Two upright plates face each other across a machine bed, 2448 mm apart. One holds an M18 × 1 light sensor, the other a reflector with a 40 mm face and an M18 × 1 stud 12 mm long. Each plate is carried by an arm 12 mm thick whose upright end is 60 mm tall. From the foot of that end, on the arm's centreline, the light's axis must lie 208 mm up and 25 mm along the bed, away from the loading end. A guard rail passes 280 mm up. People walk by on the loading side, so mind the corners there. One pattern should serve both sides, 40 pieces a year.

A flat plate can be used from either face, so one laser-cut shape in 12 mm S235 serves sensor and reflector. The thickness equals the reflector's stud, and an M18 × 1 thread tapped right through holds both without a bracket.

The thread sits in an ear at the top. Its axis is 35 mm from the side edge, 32 mm from the top and 33 mm from the ear's lower edge, so the 40 mm reflector is backed all round. The plate is 240 mm high and stays 40 mm under the guard rail.

The foot is 111 mm wide and reaches past the arm on both sides, which leaves room for a weld along each side of the arm's end. The upper corner toward the loading end is rounded to 50 mm, because that is where people pass. The foot's corner on the same side is rounded to 50 mm as well: left sharp, it would be a point of about 80° that reaches 40 mm further out than the upper corner would without its rounding. The curve ends 35 mm short of the arm, so the welds keep their room.

The model, in build123d:

```python
"""Lug."""

import functools
from build123d import *

SENSOR_THREAD = 18  # M18 x 1 barrel sensors, IEC 60947-5-2
WALL = 12
LUG_SENSOR = (25, 208)
STEEL = "mild steel S235"
RED = "#c01c28 paint"
PIECES = {}


def piece(name, material=None, finish=None, **facts):
    """Enters a piece in the bill of materials, and builds it once."""
    def enter(build):
        made = {} if "bought" in facts else {"folder": name.lower().replace(" ", "_")}
        PIECES[name] = {**made, **{k: v for k, v in (("material", material), ("finish", finish)) if v}, **facts}

        @functools.cache
        @functools.wraps(build)
        def make():
            part = build()
            part.label = name
            return part
        return make
    return enter


def holes(points, d):
    with Locations(*points):
        Circle(d / 2, mode=Mode.SUBTRACT)


def outline(*points, mode=Mode.ADD):
    Polygon(*points, align=None, mode=mode)


@piece("Lug", STEEL, RED)
def make_lug():
    with BuildPart() as part:
        with BuildSketch(Plane.XZ) as sketch:
            outline((-100, 0), (20, 0), (20, 175), (60, 175), (60, 240), (-60, 240))
            fillet(sketch.vertices().sort_by(Axis.X)[:2], 50)  # both corners toward the loading end, where people pass
            holes([LUG_SENSOR], SENSOR_THREAD)
        extrude(amount=WALL / 2, both=True)
    return part.part


result = make_lug()
```
